A bright trim ring round a subwoofer holds the edge of its foam surround and comes off by hand, so that the installer can reach the screws beneath. Heights start at the box face. The frame has a ledge of 316.4 mm diameter, drafted to 316.2 mm at its front and back faces, from 2.5 to 8 mm; behind it, a gasket ends at 311 mm. On the ledge lies the foam, and on the foam a hoop of 3 mm wire, 309.4 mm in mean diameter, whose front is at 13 mm. Inside the hoop the foam, 3 mm thick, turns up round a wall of the frame that is 302 mm across and ends at 13.5 mm. The ring must keep the hoop down against roughly 100 N of air load, spread round the rim, and must not touch the box. The overall diameter may reach 355 mm.

Ledge and hoop have to be held together from outside, so the section is a C that grips both. One split lets the ring open and be walked on round the rim.

The back lip is 1.5 mm thick and reaches in to 312.6 mm. It hooks 1.8 mm behind the ledge and stays clear of the gasket. The front lip is 2 mm thick and reaches in to 307 mm, past the middle of the wire, where a small barb drops over the hoop and keeps the lip from sliding outward. The lip's edge presses 0.5 mm into the foam round the wall. A bevel on the back lip's inner edge helps it ride over the ledge.

The ring is 320 mm across and 14 mm high, and its back stays 1 mm off the box. One section all round suits an aluminium extrusion in 6063. It is rolled soft, because the C would distort if bent hard, then aged to give it spring, polished and anodised. The split closes to about 1.4 mm.

The model, in CadQuery:

```python
"""Clamp ring. Heights run forward from its back, which lies 1 mm in front of the box face."""

import cadquery as cq

RIM_R, CLAMP_H, CLAMP_T, CLAMP_REACH, CLAMP_ANGLE = 160, 14, 1.5, 3.7, 359.5
WALL_Z = 12.5  # top of the frame's wall, inside the foam
HOOP_WIRE, HOOP_R, HOOP_Z = 3, 154.7, 10.5  # the hoop sinks a third into the foam


def clamp_section():
    """Out from the rim's radius, and forward: a C with a lead-in under the ledge and a barb that hooks over the hoop."""
    tip, under = HOOP_R - RIM_R - 1.2, HOOP_Z + HOOP_WIRE / 2
    return [(0.8 - CLAMP_REACH, 0), (0, 0), (0, CLAMP_H - 3), (-2.4, CLAMP_H), (tip + 1, CLAMP_H), (tip, WALL_Z), (tip, under - 0.6), (tip + 0.8, under),
            (-3.1, under), (-CLAMP_T, under - 2), (-CLAMP_T, CLAMP_T), (-CLAMP_REACH, CLAMP_T), (-CLAMP_REACH, 0.8)]


ring = (
    cq.Workplane("XZ")
    .polyline([(RIM_R + u, z) for u, z in clamp_section()])
    .close()
    .revolve(CLAMP_ANGLE, (0, 0, 0), (0, 1, 0))
)

result = ring
```
